- Two of these join the side beams of a roller deck and pass its load to the lift.
- Datum: the deck's centreline and the seats at the ends of the lift's two rails. Each seat is 60 mm long; inboard of it the rail rises 41 mm.
- Side beams: steel, inner faces 544 mm either side; the joint is permanent.
- Rails: 340 mm either side, each with two M8 threads 26 mm apart along the deck. The screws go in from above.
- Rollers turn 45 mm above the seats and must never be touched.
- Load: 2.3 kN at each end with a centred pallet, 4.6 kN when a full one tips over the deck's end.
- From below: two M4 screws of a cable chain, 6 and 21 mm from the centreline and 16 mm off the member's axis; and one M4 wire anchor on that axis, 166 mm out.
- 160 a year.

The ends are pushed down 204 mm outside the rails, so the middle bows up towards the rollers. Stiffness in little height decides: a 60 x 40 x 4 hollow section, laid flat, leaves 5 mm of the 45.

With 4.6 kN at each end the moment is 4.6 x 204 = 938 N m. The middle rises about 1.6 mm and the ends sink 2.3, so the gap closes by 3.9 mm.

It is S235, which welds easily to the beams, sawn to 1088 mm and drilled in a jig.

At each rail the lower wall has two 9 mm holes for M8 screws, whose heads lie inside the tube. The upper wall has 16 mm holes for head and key. They cost strength at the worst place: there the tipping load gives about 215 MPa against a yield of 235. The margin is thin; a centred pallet gives half.

The M4 threads are cut in the lower wall. Both tubes get them, so there is one part.

The part in CadQuery (millimetres):

```python
"""Cross tube, about its middle; the rails' seats are at z = -20."""

import cadquery as cq

SIDES = (1, -1)
CLEAR = {3: 3.4, 4: 4.5, 5: 5.5, 6: 6.6, 8: 9}
BEAM_Y = 544
TUBE_X, TUBE_W, TUBE_H, TUBE_WALL, TUBE_ACCESS = 530, 60, 40, 4, 16
RAIL_Y = 340
RAIL_SCREW = 13
GROMMETS = {"lift motor": 238, "lift encoder": 220, "lift brake": 202, "limits": 184, "height": 166, "sensors": 148, "roller motor": 120, "roller signals": 94, "stop": 76}
REEL_AT = (-TUBE_X, GROMMETS["height"])
DRAG_SCREWS = (16, 31)
DRAG_X, DRAG_Y = -546, -10
DRAG_HOLES = [(DRAG_X, DRAG_Y + y) for y in DRAG_SCREWS]

rail_holes = [(s * RAIL_SCREW, t * RAIL_Y) for s in SIDES for t in SIDES]
bore = (
    cq.Workplane("XY")
    .box(TUBE_W - 2 * TUBE_WALL, 2 * BEAM_Y, TUBE_H - 2 * TUBE_WALL)
    .edges("|Y")
    .fillet(TUBE_WALL)
)

tube = (
    cq.Workplane("XY")
    .box(TUBE_W, 2 * BEAM_Y, TUBE_H)
    .edges("|Y")
    .fillet(2 * TUBE_WALL)
    .cut(bore)
)
tube = tube.pushPoints(rail_holes).circle(CLEAR[8] / 2).cutBlind(-TUBE_H)
tube = tube.pushPoints(rail_holes).circle(TUBE_ACCESS / 2).cutBlind(TUBE_H)  # the driver's way in
tube = (
    tube.pushPoints([(x + TUBE_X, y) for x, y in DRAG_HOLES])
    .circle(4 / 2)
    .cutBlind(-TUBE_H)  # M4, for the energy chain
)
tube = (
    tube.pushPoints([(0, REEL_AT[1])])
    .circle(4 / 2)
    .cutBlind(-TUBE_H)  # M4, for the height sensor's wire
)

result = tube
```
